- Closes the service opening on top of a drone's electronics bay, and carries the navigation units.
- Opening: round, 330 mm across, in a flat 3 mm aluminium plate that can be tapped. Datum: its centre. Bolt heads on the plate begin at 209 mm radius.
- On top: an autopilot (190 g, 62 x 92 mm) and a radio (60 g, 30 x 70 mm), both taped down.
- Two antennas on M6 studs at y = ±104 mm.
- Two oval cable grommets, 56 x 20 mm with their length along x, at y = ±66 mm.
- A hood over all this, on a sponge gasket, with M3 screws at (±67, ±40), (±67, ±120) and (±30, ±138) mm. Each pulls 60 N.
- Rain and hosing must stay out. Dealers open it for service.
- 100 a year.

A flat disc does everything here, so it is cut by laser from 3 mm 7075. The hard alloy takes M3 threads in its own thickness, six turns for each hood screw, so these need no nuts.

At 370 mm across, the lid overlaps the opening by 20 mm all round and stops 24 mm short of the bolt heads. A standard 340 x 2 mm O-ring lies in a groove on the underside, 2.6 mm wide and 1.5 mm deep. It is squeezed by 0.5 mm, a quarter of its cord. The groove leaves 1.5 mm of metal.

Twelve M3 screws hold the lid at 179 mm radius, 93 mm apart. Their threads, like the hood screws', open into the bay, so all of them need sealing; the O-ring alone doesn't keep water out. The router cuts the groove and breaks the edges, as the disc is too large to tumble. It is then anodised.

CAD program (build123d, mm):

```python
"""Hatch lid."""

import math
from build123d import *

LID_R = 185
LID_T = 3
LID_SCREW_R = 179
LID_SCREW_COUNT = 12
SEAL_R = 171
SEAL_GROOVE_W = 2.6
SEAL_GROOVE_DEEP = 1.5
HOOD_SCREWS = [(x, y) for x in (-67, 67) for y in (-120, -40, 40, 120)] + [(x, y) for x in (-30, 30) for y in (-138, 138)]
WIRE_SLOT = (56, 20)
WIRE_SLOT_Y = 66
ANTENNA_Y = 104


def sin(a):
    return math.sin(math.radians(a))


def cos(a):
    return math.cos(math.radians(a))


def polar(r, angle):
    return r * cos(angle), r * sin(angle)


UP = (Align.CENTER, Align.CENTER, Align.MIN)
CUT = Mode.SUBTRACT
LID_SCREWS = [polar(LID_SCREW_R, 360 * (k + 0.5) / LID_SCREW_COUNT) for k in range(LID_SCREW_COUNT)]


def lid_outline():
    with BuildSketch() as sketch:
        Circle(LID_R)
        with Locations((0, -WIRE_SLOT_Y), (0, WIRE_SLOT_Y)):
            SlotOverall(*WIRE_SLOT, mode=CUT)
        for spots, d in ((LID_SCREWS, 3.4), (HOOD_SCREWS, 3), ([(0, -ANTENNA_Y), (0, ANTENNA_Y)], 6.6)):
            with Locations(*spots):
                Circle(d / 2, mode=CUT)
    return sketch.sketch


def ring(bore, d, high):
    with BuildPart() as part:
        Cylinder(d / 2, high, align=UP)
        Cylinder(bore / 2, high, align=UP, mode=CUT)
    return part.part


with BuildPart() as part:
    extrude(lid_outline(), amount=LID_T)
    add(ring(2 * SEAL_R - SEAL_GROOVE_W, 2 * SEAL_R + SEAL_GROOVE_W, SEAL_GROOVE_DEEP), mode=CUT)

result = part.part
```
